Dropped screws must not fall into the slot above a sliding table's guide rail. Please design the fixed cover over that slot. A U-shaped saddle travels along it, passing under and beside it.

Datum: the seats of two end blocks, z = 0, on the slot's centreline.
- End blocks: each 24 mm long, 580 mm between middles, with necks 59 mm wide under the seats. Each has two M4 threads, 25 mm either side of the centreline.
- Slot: 70 mm wide, in a deck at z = -22.5.
- Saddle: floor at z = -13.5, cheeks' inner faces 47 mm either side.
- A fixture plate passes overhead at z = +5.5.

A hand may lean on the middle with 100 N; the cover must not touch the saddle then. The space is dry and indoors. 400 a year.

The saddle leaves a channel 94 mm wide and 19 mm high, and the cover has to span 580 mm inside it. A flat strip would sag, so this is a lipped channel: 90 mm wide, 14 mm high, with 7 mm lips folded inward. It overlaps the slot by 10 mm a side.

In 1.5 mm steel, with its rounded folds, the section has about 3400 mm⁴, 1.8 times what it has without the lips. A 100 N hand bends it FL³/48EI = 0.57 mm, and the lips run 1 mm above the saddle's floor. The sides clear the cheeks by 2 mm, the top stays 4 mm under the fixture, which leaves room for low screw heads, and the lips clear the end blocks' necks by 8.5 mm.

It is laser-cut, folded and powder coated. It runs over both end blocks, 604 mm in all, with two 4.5 mm holes at each end.

CAD program (CadQuery, mm):

```python
"""Cover strip.

z = 0 is its upper face, 1.5 mm above the end blocks' seats; x runs along the slot, with the end blocks' middles at -433.5 and 146.5.
"""

import cadquery as cq


def pm(half, middle=0):
    return (middle - half, middle + half)


def grid(us, vs):
    return [(u, v) for u in us for v in vs]


CLEAR = {3: 3.4, 4: 4.5, 5: 5.5, 6: 6.6, 8: 9.0}
T = 1.5  # sheet thickness
BEND_R = 1.5
BEND = T + BEND_R  # outside radius of a fold
REAR = 160
INNER_REAR = REAR - T
STRIP_HALF = 45
STRIP_H = 14
RETURN = 7  # stiffening lips, folded inward
BED_FRONT = -445.5
END_T = 24
ENDS_X = (BED_FRONT + END_T / 2, INNER_REAR - END_T / 2)
STRIP_SCREWS = pm(25)


def lipped_channel(half, top, height, span):
    """Sheet folded into a channel along x, open below between its lips."""
    start, end = span
    section = cq.Workplane("YZ", origin=(start, 0, top - height / 2))
    outside = section.rect(2 * half, height).extrude(end - start).edges("|X").fillet(BEND)
    inside = section.rect(2 * (half - T), height - 2 * T).extrude(end - start).edges("|X").fillet(BEND_R)
    opening = (
        cq.Workplane("YZ", origin=(start, 0, top - height))
        .rect(2 * (half - RETURN), 2 * T)
        .extrude(end - start)
    )
    return outside.cut(inside).cut(opening)


strip = (
    lipped_channel(STRIP_HALF, 0, STRIP_H, (BED_FRONT, INNER_REAR))
    .faces(">Z")
    .workplane(origin=(0, 0, 0))
    .pushPoints(grid(ENDS_X, STRIP_SCREWS))
    .hole(CLEAR[4], T)
)

result = strip
```
